A drone's motor stands on an aluminium seat, which M3 screws pull down onto a nylon pod. Nylon creeps under a screw, and a loose motor is a lost aircraft. We want an insert at each screw that takes the clamping force instead. There are four per motor and four motors, so 640 a year.

Datum: the pod's face under the seat. From there a 5.4 mm hole runs 10.5 mm down through the nylon and opens into a wider one of 7.6 mm, by which insert and screw come in from below. The M3 cap screw has a 5.5 mm head and threads into the seat. It is tightened to about 1.5 kN. The insert is bonded in, and must also keep the pod from sliding down off the seat when the motor lifts.

The insert has to reach from screw head to seat in metal. I make it a flanged sleeve of 6061-T6 with a shank of 10.8 mm, 0.3 mm more than the hole, so its end stands proud of the pod's face and meets the seat. A shank of exactly the hole's 10.5 mm would leave nothing to spare: the pod is sintered, and its hole can come out 0.3 mm long. The sleeve would then stop 0.3 mm short of the seat, and the screw would squeeze nylon after all. At 10.8 mm it still reaches. Where the hole comes out true, the seat stands 0.3 mm clear of the nylon, and flange and glue still hold the pod.

With 5 mm outside and a 3.2 mm bore, the shank has 11.6 mm² and carries 1.5 kN at 130 MPa, about half its yield. Its chamfered end has only 7.2 mm² on the seat, so 210 MPa there, three quarters of its yield, which still holds. The hole leaves 0.2 mm all round for glue.

The flange, 7 mm across and 1 mm thick, passes the 7.6 mm way with 0.3 mm a side. It bears on the nylon from below, so the pod hangs on a shoulder and not on glue alone, and it gives the screw head a full seat.

At 640 a year it should need one chucking. The outside steps down toward one end, with a 0.3 mm chamfer there to lead it in.

The model, in CadQuery:

```python
"""Seat sleeve. z = 0 is the flange's shoulder, 10.5 mm below the pod's face; the shank points up to the seat."""

import cadquery as cq

M3_CLOSE = 3.2
SEAT_SLEEVE_D, SEAT_SLEEVE_L, SEAT_SLEEVE_FLANGE = 5, 10.8, (7, 1)  # the seat's screws clamp metal only, even where the pod's hole comes out 0.3 long

bore, r, (d, t) = M3_CLOSE / 2, SEAT_SLEEVE_D / 2, SEAT_SLEEVE_FLANGE
sleeve = (
    cq.Workplane("XZ")
    .polyline([(bore, -t), (d / 2, -t), (d / 2, 0), (r, 0), (r, SEAT_SLEEVE_L - 0.3), (r - 0.3, SEAT_SLEEVE_L), (bore, SEAT_SLEEVE_L)])
    .close()
    .revolve(360, (0, 0, 0), (0, 1, 0))
)

result = sleeve
```
